- Closes the open side of a battery and electronics box low on a field robot; it comes off for service.
- Datum: middle of the lower edge of the box's face.
- The face is 860 mm long and 332 mm high. The opening reaches 428 mm each way and from 24 to 302 mm up.
- A foam gasket, 3 mm thick, lies on the face and is pressed to 2 mm.
- Screws: 4.2 mm tapping screws with sealing washers, in two rows, 11 and 314 mm up, at 0, ±135, ±270 and ±405 mm.
- A rail runs above the face, its underside 337 mm up; the cover must come off past it.
- No load but the gasket's pressure and knocks from stems. Rain, mud and washing down.
- Two per machine, so 20 a year.

The cover only has to press a gasket evenly and come off easily, so it is a flat 2 mm steel sheet, laser-cut, its edges broken, and powder coated. It needs no folds for so light a load.

It measures 860 x 330 mm. The top edge stops 7 mm below the rail, so the cover lifts straight off with the rail in place. Fourteen 6 mm holes match the box's screws. Of the 6 − 4.2 = 1.8 mm of play, 0.07 mm of powder on the hole's wall takes 0.14 mm, so a hole may be 0.8 mm out of place. The outer holes lie 405 mm from the middle, and the box's folds set the distance between its two rows, so errors of 0.5 mm must be expected; 4.5 mm holes would allow only 0.08 mm. Holes this wide need sealing washers 14 mm across with rubber over their whole face, which still overlap the hole's edge by about 3 mm when it is 0.8 mm out. These are asked of the box's designer, whose screws they go on.

Weight is 0.86 × 0.33 × 0.002 × 7,850 = 4.5 kg, which one person can hold while starting the screws. Before they are tightened, the cover's ends must be set flush with the box's. The holes let it sit 0.8 mm to one side, and at one end it would then press the foam on only 2 − 0.8 = 1.2 mm of the end sheet's edge.

The weak point is the seal, most of all at the two ends. There the rows leave 314 − 11 = 303 mm without a screw, and the foam bears only on the 2 mm edge of the box's end sheet. Flat sheet can bow away from the foam there, and also between screws 135 mm apart, and water may pass. That has to be tested with a hose, at the ends first. If they leak, each end of the cover needs a 15 mm fold, turned outward, to stiffen it. The cover must then also reach 5 mm further at each end, 870 mm in all, because the bend's outer radius of 2 + 2 = 4 mm would otherwise lie over the end sheet's edge and leave the foam there unpressed.

The model, in OpenSCAD, which has neither the end folds nor their extra length:

```openscad
// Box cover: x along the face, y up from the ground, z outward from the gasket. The brief's datum lies at y = 340.

$fn = 96;

DECK_Z = 672;
BOX_T = 2;
BOX_SKIRT = 340;
BOX_HALF = 428;
COVER_SCREWS = [for (x = [-405 : 135 : 405], y = [BOX_SKIRT + 11, DECK_Z - 18]) [x, y]];

module holes(points, d) {
    for (p = points)
        translate(p)
            circle(d = d);
}

module rounded(x0, x1, y0, y1, radius) {
    offset(r = radius)
        offset(delta = -radius)
            translate([x0, y0])
                square([x1 - x0, y1 - y0]);
}

linear_extrude(BOX_T)
    difference() {
        rounded(-BOX_HALF - BOX_T, BOX_HALF + BOX_T, BOX_SKIRT, DECK_Z - 2, 2);
        holes(COVER_SCREWS, 6); // room for powder and the box's errors, under 14 mm sealing washers
    }
```
